Please design the closure for the rear end of a machine's floor leg. The leg is a steel tube, 140 mm high and 90 mm wide, with a 6 mm wall, 12 mm outer corners and 6 mm inner corners, cut square. Its front end is already closed and it has no other opening.

The closure carries no load beyond a kick or a knock from a trolley. It must keep grinding grit out and stand no more than 3 mm proud of the tube's end, since people walk past it. The whole leg is painted afterwards. The shop floor is dry but dirty. We need 240 a year.

The tube's bore is 78 x 128 mm, so a flat plate that drops into it does the job without standing proud. I make it 75.5 x 125.5 mm with 8 mm corners, to suit tube as it is delivered: its width may be 0.9 mm under, its height 1.1 mm under and its wall 0.5 mm over, which narrows the bore to 76.1 x 125.9 mm. A plate with only 0.1 mm on each side of the nominal bore, 77.8 x 127.8 mm, would then be 1.7 mm too wide and 1.9 mm too high. The tube's inner corners may also be rounder than 6 mm. In a nominal bore my plate leaves about 1.3 mm on each side and 2.6 mm at the corners, which the weld can bridge. Any seam bead inside the tube's end is ground off first.

It is laser cut from 5 mm S235, close to the tube's 6 mm wall, so both edges melt alike. It sits level with the tube's end and is welded all round.

The front end is already shut, so this weld would seal the leg, and the heated air would blow out through the last of the molten seam. A 5 mm hole in the middle lets it escape. Grinding grit is far finer than that, so the hole must not stay open: once the leg is cold, a dab of paintable sealant closes it before painting.

The part in OpenSCAD (millimetres):

```openscad
// End cap.

$fn = 96;

leg_w = 90;
leg_h = 140;
leg_wall = 6;
leg_r = 12;
cap_t = 5;
cap_play = 1.25;  // a side; the tube's tolerances can take 1.05 of it
vent_d = 5;  // closed with sealant once the leg is cold
cap_foot = leg_wall + cap_play;
cap_w = leg_w - 2 * cap_foot;
cap_corner = leg_r - leg_wall + 2;  // rounder than the tube's

module rounded_rectangle(w, h, r) {
    offset(r = r)
        square([w - 2 * r, h - 2 * r], center = true);
}

linear_extrude(height = cap_t)
    difference() {
        rounded_rectangle(cap_w, leg_h - 2 * cap_foot, cap_corner);
        circle(d = vent_d);
    }
```
